We need the back half of a waterproof hand meter, 185 x 93 and 77 wide at the grip, which holds four LR6 cells (14.5 x 50.5 at most) and the probe socket. From the middle of the back face, with y toward the head, the front half meets it at z 17 with a groove 1.7 wide and 3.1 deep, 1.3 in from the edge, holding a soft gasket 2.7 high; its six screw bosses are at (±34, 75), (±33, 6) and (±22, -80.5), and its edge rises to z 26 over the M14 socket, whose axis is at x 10.5, z 15. A circuit board lies at z 21.4, a battery cover 4 thick closes y -74 to 10 on a sponge gasket 3 wide and 2.5 thick, with four captive M2.5 x 8 screws at (±21, 5) and (±21, -69), the contact strips are 9.4 wide and 0.5 thick with a 0.5 dimple, two waterproof vent membranes 10 across are stuck on inside the case, at (0, 55) on the back and at (7.3, -32) on the battery well's roof, and the load is 1 m of water outside plus 40 N on the plug, for 5,000 pieces a year.

At 5,000 a year a box with this much detail is an injection moulding; ABS is tough and cheap enough for it. A tongue 1.3 wide and 1 high enters the groove and leaves 2.1 for the gasket, a squeeze of 22%, and the inner rims stop it there.

The screws pass inside the gasket, so each tower has a recess 0.8 deep for an O-ring of 1 mm cord. The wall rises with the seam at the socket, so its hole is whole; there it is 4 thick, with a flat that stops the socket turning.

The well is 58.8 x 57.3 for cells on a 14.6 pitch. Its roof ends at z 19.2, 2.2 short of the board. Rails 1.6 deep hold the contact strips and stand 0.6 beyond the dimple. Their 7 mm gap admits a cell's pip but not its flat end, so a reversed cell stays dead. The back is 2.5 thick.

The model, in CadQuery:

```python
"""Rear shell."""

import math

import cadquery as cq

HALF_LENGTH, HEAD, GRIP, HOOD = 92.5, 46.5, 38.5, 31
HOOD_Y, SHOULDER_Y, WAIST_TOP, WAIST_END, HEEL_Y = 90.5, 81.5, 21, 0, -86
CORNER_R, WAIST_R, HOOD_PROUD, HOOD_DRAFT = 10.5, 12, 0.4, 1.5
FACE_Z, SEAM_Z, SEAM_GAP = 34.2, 17, 0.3
BACK_R, BACK_DRAFT = 8, 10
WALL = 2.5
SIDE_WALL = 4.3
TONGUE = (1.5, 2.8)
TONGUE_H = 1
HUMP_Z, HUMP_HALF, HUMP_RAMP, HUMP_Y = 26, 8.5, 11, 80  # the seam rises over the socket
CASE_SCREWS = [(s * x, y) for x, y in ((34, 75), (33, 6), (22, -80.5)) for s in (-1, 1)]  # the middle pair lies under the battery cover
CASE_SEAT_Z, RIB_T = SEAM_Z - 5, 1.6
ROOF_R = 1
RIB_R = 0.7
GATE_ROOM = 0.5  # left free for the vestige of a gate, where its edge fits into another piece
RING_GAP = 0.8
KEY_PITCH = (19.5, 17.25)
BOARD_T = 1.6
BOARD_Z = 23
SOCKET_X, SOCKET_Z, SOCKET_Y, NUT_Y = 10.5, 15, 91, 87
NUT_BAY = 26  # takes a socket spanner of 17
SOCKET_THREAD = 14
SOCKET_FLAT = 6.4  # keeps the socket from turning in the wall
BOOT_D = 18.5
WELL_Y, WELL, WELL_WALL, ROOF_Z = -32, (58.8, 57.3), 1.9, 17.3
CELL_PITCH = 14.6
CELL_X = [CELL_PITCH * (k - 1.5) for k in range(4)]
SCOOP, SCOOP_Z = (26, 7), 7  # room for a finger at both ends of the middle cells
STRIP_T = 0.5
LEAF_W = 9.4
TAG_W = 3
RAIL_Z, RAIL_T, RAIL_GAP = 9.2, 1.6, 7  # the rails stand 0.6 over the dimple: a cell's flat end cannot reach it
VENTS = [(0, 55, WALL), (CELL_X[2], WELL_Y, ROOF_Z + WELL_WALL)]  # from the case to the air, and from the well to the case; a waterproof membrane covers each
COVER_T, COVER_HALF, COVER_GROOVE, COVER_SEAT, COVER_SPAN = 4, 42, 1.6, 2.2, 74
CAPTIVE_L = 8
CAPTIVE_THREAD = 3
INSERT_Z = COVER_SEAT + CAPTIVE_L - CAPTIVE_THREAD
COVER_SCREWS = [(x, WELL_Y + s * COVER_SPAN / 2) for s in (-1, 1) for x in (-21, 21)]
SPONGE = (1.3, 4.3)


def plate(x, y, width, length, radius=0):
    """A rectangle in plan round (x, y), with rounded corners."""
    wire = cq.Workplane().center(x, y).rect(width - 2 * radius, length - 2 * radius).val()
    return wire.offset2D(radius)[0] if radius else wire


def drafted(plan, start, end, draft):
    """A plan drawn from one height to another; it narrows on the way by the draft."""
    far = plan.offset2D(-abs(end - start) * math.tan(math.radians(draft)), "intersection")[0]
    sections = [plan.moved(cq.Location((0, 0, start))), far.moved(cq.Location((0, 0, end)))]
    return cq.Workplane(obj=cq.Solid.makeLoft(sections))


def outline(inset=0):
    """The case in plan at its seam, or a line so far inside it."""
    side = [(HOOD, HOOD_Y - HOOD_PROUD), (HEAD, SHOULDER_Y), (HEAD, WAIST_TOP), (GRIP, WAIST_END), (GRIP, HEEL_Y)]
    plan = cq.Workplane().moveTo(*side[0]).threePointArc((0, HALF_LENGTH - HOOD_PROUD), (-side[0][0], side[0][1]))
    for x, y in side[1:]:
        plan = plan.lineTo(-x, y)
    plan = plan.threePointArc((0, -HALF_LENGTH), side[-1])
    for x, y in side[-2:0:-1]:
        plan = plan.lineTo(x, y)
    face = cq.Face.makeFromWires(plan.close().val())
    for (_, y), radius in zip(side, (CORNER_R, CORNER_R, WAIST_R, WAIST_R, CORNER_R)):
        face = face.fillet2D(radius, [v for v in face.Vertices() if abs(v.Y - y) < 0.01])
    wire = face.outerWire()
    return wire.offset2D(-inset)[0] if inset else wire


def seam_rise(lift=0):
    """The room under the seam where it rises over the socket, raised by lift."""
    return (
        cq.Workplane("XZ", origin=(SOCKET_X, HUMP_Y, lift))
        .polyline([(-HUMP_HALF - HUMP_RAMP, SEAM_Z), (HUMP_HALF + HUMP_RAMP, SEAM_Z), (HUMP_HALF, HUMP_Z), (-HUMP_HALF, HUMP_Z)])
        .close()
        .extrude(-70)
    )


def under_seam(lift=0):
    """All that lies under the seam between the shells, raised by lift."""
    return (
        cq.Workplane(origin=(0, 0, SEAM_Z + lift - 60))
        .box(200, 300, 60, centered=(True, True, False))
        .union(seam_rise(lift))
    )


def seam_band(insets, low, high):
    """A loop that follows the seam, between two insets and two heights over it."""
    band = cq.Solid.extrudeLinear(outline(insets[0]), [outline(insets[1])], cq.Vector(0, 0, FACE_Z))
    return cq.Workplane(obj=band).intersect(under_seam(high)).cut(under_seam(low))


def tub(inset, z, draft, radius):
    """The outline drawn down from the seam to z, with a rounded lower edge."""
    return drafted(outline(inset), SEAM_Z, z, draft).faces("<Z").edges().fillet(radius)


def back_form():
    """Outside of the back, with the pad that carries the probe socket"""
    pad = drafted(plate(SOCKET_X, SOCKET_Y - 9, NUT_BAY + 6, 18.6, 3), SEAM_Z, 0, 1).faces("<Z").edges().fillet(2)
    return tub(0, 0, BACK_DRAFT, BACK_R).union(pad)


def socket_seat():
    """Hole, O-ring recess and spot face for the probe socket"""
    flat = cq.Workplane().box(SOCKET_THREAD, 8, 2).translate((SOCKET_X, SOCKET_Y - 1.5 - 4, SOCKET_Z - SOCKET_FLAT - 1.1))
    spot_face = cq.Solid.makeCone(BOOT_D / 2 + 0.4, BOOT_D / 2 + 0.6, 6, cq.Vector(*SOCKET), cq.Vector(0, 1, 0))
    return (
        cq.Workplane("XZ", origin=SOCKET)
        .circle(SOCKET_THREAD / 2 + 0.1)
        .extrude(SOCKET_Y - NUT_Y)
        .cut(flat)
        .union(cq.Workplane("XZ", origin=SOCKET).circle(SOCKET_THREAD / 2 + 1.3).extrude(RING_GAP))
        .union(cq.Workplane(obj=spot_face))
    )


def posts(places, diameter, low, high, draft):
    """Bosses or holes along z; the diameter holds at low, and they widen upward by the draft."""
    cone = cq.Solid.makeCone(diameter / 2, diameter / 2 + (high - low) * math.tan(math.radians(draft)), high - low)
    return cq.Workplane(obj=cq.Compound.makeCompound([cone.moved(cq.Location((x, y, low))) for x, y in places]))


def between_ribs(draft):
    """The room under the seam, less the ribs that tie the corner screws to the walls; their rounded roots run into the wall"""
    corners = CASE_SCREWS[:2] + CASE_SCREWS[4:]
    room = drafted(outline(SIDE_WALL - 0.03), SEAM_Z, 0, draft)
    for x, y in corners:
        for rib in (
            plate(x + math.copysign(9, x), y, 18, RIB_T),
            plate(x, y + math.copysign(9, y), RIB_T, 18),
        ):
            room = room.cut(drafted(rib, SEAM_Z - 1, -1, -0.5))

    def is_root(edge):
        """Whether an edge runs down where a rib meets the wall"""
        if edge.BoundingBox().zlen < 2:
            return False
        spot = edge.Center()
        for x, y in corners:
            near, far = sorted((abs(spot.x - x), abs(spot.y - y)))
            if near < 1.2 and 3 < far < 14:
                return True
        return False

    return room.edges().filter(is_root).fillet(RIB_R)


def mouth_corners(out=0):
    """Corners (x, y, radius) of the battery well's mouth with its two scoops, or of a line so far outside it."""
    x, y, scoop = WELL[0] / 2 + out, WELL[1] / 2 + out, SCOOP[0] / 2 + out
    quarter = [(x, y, out + 1), (scoop, y, 1), (scoop, y + SCOOP[1], out + 1)]
    half = quarter + [(-x, y, radius) for x, y, radius in quarter[::-1]]
    return half + [(-x, -y, radius) for x, y, radius in half]


def mouth(out=0):
    corners = mouth_corners(out)
    face = cq.Face.makeFromWires(cq.Wire.makePolygon([cq.Vector(x, y, 0) for x, y, _ in corners], close=True))
    for x, y, radius in corners:
        corner = min(face.Vertices(), key=lambda v: math.hypot(v.X - x, v.Y - y))
        face = face.fillet2D(radius, [corner])
    return face.outerWire()


def well_band(inner, outer, height):
    """A loop that goes round the mouth of the battery well."""
    return cq.Workplane(obj=cq.Solid.extrudeLinear(mouth(outer), [mouth(inner)], cq.Vector(0, 0, height)))


def contact_rails():
    """Rails on the well's upper wall: each contact slides up behind two lips, which are ramped for the cell"""
    rails = (
        cq.Workplane("YZ")
        .polyline([(0.5, RAIL_Z), (-0.9, RAIL_Z), (0.06 - RAIL_T, RAIL_Z + 1.2), (-RAIL_T, ROOF_Z), (0.5, ROOF_Z)])
        .close()
        .extrude(WELL[0] / 2 + 0.5, both=True)
    )
    for width, depth in ((LEAF_W + 0.1, STRIP_T + 0.1), (RAIL_GAP, 2 * RAIL_T)):
        for x in CELL_X:
            rails = rails.cut(drafted(plate(x, -depth / 2, width, depth), ROOF_Z, 0, -0.5))
    return rails.translate((0, WELL[1] / 2, 0))


def well_skin(wall):
    """The battery well with so thick a wall round it, rounded at its roof"""
    plan = plate(0, WELL_Y, WELL[0] + 2 * wall, WELL[1] + 2 * wall, ROOF_R + wall + 0.2)
    return drafted(plan, ROOF_Z + wall, wall + 2, -0.6).faces(">Z").edges().fillet(ROOF_R + wall)


SOCKET = (SOCKET_X, SOCKET_Y, SOCKET_Z)
MINUS = [(x, (-1, 1)[k % 2]) for k, x in enumerate(CELL_X)]

well = well_skin(WELL_WALL)
back = back_form()

room = tub(SIDE_WALL, WALL, 4, 5.5).intersect(between_ribs(4))
# bay for the socket's nut
room = room.union(drafted(plate(SOCKET_X, NUT_Y - 6, NUT_BAY, 12, 1), WALL, SEAM_Z, -0.5))
# roofs of the scoops
scoop_roofs = plate(0, WELL_Y, SCOOP[0] + 2 * WELL_WALL, WELL[1] + 2 * (SCOOP[1] + WELL_WALL), 2)
room = room.cut(drafted(scoop_roofs, SCOOP_Z + WELL_WALL, SCOOP_Z + WELL_WALL - 4, -1))
# ledge for the cover
room = room.cut(drafted(plate(0, WELL_Y, 100, 2 * (COVER_HALF + WALL)), COVER_T + 3, COVER_T - 3, -1))
room = room.cut(well)

hood = (
    cq.Workplane()
    .moveTo(HOOD, HOOD_Y)
    .threePointArc((0, HALF_LENGTH), (-HOOD, HOOD_Y))
    .lineTo(-HOOD, 72)
    .lineTo(HOOD, 72)
    .close()
    .val()
)
hump = (
    drafted(hood, SEAM_Z, FACE_Z, HOOD_DRAFT)
    .intersect(seam_rise())
    .cut(drafted(outline(SIDE_WALL), SEAM_Z, FACE_Z, -1))
)

shell = (
    back.cut(room)
    .union(hump)
    .union(well)
    .cut(seam_band((-2, 2), -SEAM_GAP, 0.5))  # shadow gap: the shells close on their inner rims
    .union(seam_band(TONGUE, -0.5, TONGUE_H))
)
# flat for the socket's nut
shell = shell.union(
    cq.Workplane(origin=(SOCKET_X, NUT_Y + 1, WALL)).rect(2 * HUMP_HALF - 1, 2).extrude(HUMP_Z - WALL - 1)
)
shell = shell.cut(socket_seat())

# Screw towers, each sealed against the front shell's boss by an O-ring, which its recess grips clear of the thread
shell = shell.union(posts(CASE_SCREWS, 10.2, 2, SEAM_Z, -0.8).intersect(back))
shell = shell.cut(posts(CASE_SCREWS, 6.6, 0, CASE_SEAT_Z, -0.8))
for diameter, depth in ((5.9, RING_GAP), (3.2, SEAM_Z - CASE_SEAT_Z)):
    shell = shell.cut(cq.Workplane(origin=(0, 0, SEAM_Z)).pushPoints(CASE_SCREWS).circle(diameter / 2).extrude(-depth))

# Battery well
shell = shell.cut(drafted(plate(0, WELL_Y, 100, 2 * COVER_HALF), COVER_T, -1, -1))
# relief that the cover's gate passes
shell = shell.cut(posts([(0, WELL_Y + COVER_HALF + GATE_ROOM - SCOOP[0] / 2)], SCOOP[0], 0, COVER_T, -1))
shell = shell.cut(drafted(plate(0, WELL_Y, *WELL, 0.6), ROOF_Z, 0, -0.5))
shell = shell.cut(drafted(plate(0, WELL_Y, SCOOP[0], WELL[1] + 2 * SCOOP[1], 1), SCOOP_Z, 0, -1))
rails = contact_rails()
for turn in (0, 180):
    shell = shell.union(rails.rotate((0, 0, 0), (0, 0, 1), turn).translate((0, WELL_Y, 0)))
shell = shell.edges(
    cq.selectors.NearestToPointSelector((-WELL[0] / 2, WELL_Y, ROOF_Z))
    + cq.selectors.NearestToPointSelector((WELL[0] / 2, WELL_Y, ROOF_Z))
).fillet(ROOF_R)

roof = cq.Workplane(origin=(0, WELL_Y, ROOF_Z))
# dividers between the cells
shell = shell.union(
    cq.Workplane(origin=(0, WELL_Y, ROOF_Z))
    .pushPoints([(CELL_PITCH * k, 0) for k in (-1, 0, 1)])
    .rect(1.4, WELL[1] - 2)
    .extrude(-3)
)
# plus and minus, sunk in the roof
shell = shell.cut(
    cq.Workplane(origin=(0, WELL_Y, ROOF_Z))
    .pushPoints([(x, s * 18) for x in CELL_X for s in (-1, 1)])
    .rect(6, 1.2)
    .extrude(0.3)
)
shell = shell.cut(
    cq.Workplane(origin=(0, WELL_Y, ROOF_Z))
    .pushPoints([(x, -end * 18) for x, end in MINUS])
    .rect(1.2, 6)
    .extrude(0.3)
)
# slots for the two tags, sealed with adhesive after soldering
tags = [(x, WELL_Y + (WELL[1] - STRIP_T - 0.1) / 2) for x in CELL_X[::3]]
shell = shell.cut(
    cq.Workplane(origin=(0, 0, ROOF_Z)).pushPoints(tags).rect(TAG_W + 0.3, STRIP_T + 0.1).extrude(WELL_WALL)
)
shell = shell.cut(cq.Workplane(origin=(0, 0, ROOF_Z + 1)).pushPoints(tags).rect(TAG_W + 4, 6).extrude(WELL_WALL))
# ribs that back the board
shell = shell.union(
    cq.Workplane(origin=(0, WELL_Y - 3, ROOF_Z + WELL_WALL))
    .pushPoints([(-KEY_PITCH[0], 0), (KEY_PITCH[0], 0)])
    .rect(1.4, 40)
    .extrude(BOARD_Z - BOARD_T - ROOF_Z - WELL_WALL)
)
shell = shell.cut(well_band(SPONGE[0] - 0.15, SPONGE[1] + 0.15, COVER_GROOVE).translate((0, WELL_Y, COVER_T)))
shell = shell.union(posts(COVER_SCREWS, 7.6, COVER_T + 2, INSERT_Z + 7, -1))
shell = shell.cut(posts(COVER_SCREWS, 4.2, COVER_T, INSERT_Z, -1))  # takes the screw's thread once it is undone
shell = shell.cut(cq.Workplane(origin=(0, 0, INSERT_Z)).pushPoints(COVER_SCREWS).circle(3.5 / 2).extrude(5.5))
for vent in VENTS:
    shell = shell.cut(cq.Workplane(origin=vent).circle(1).extrude(-WALL))

result = shell
```
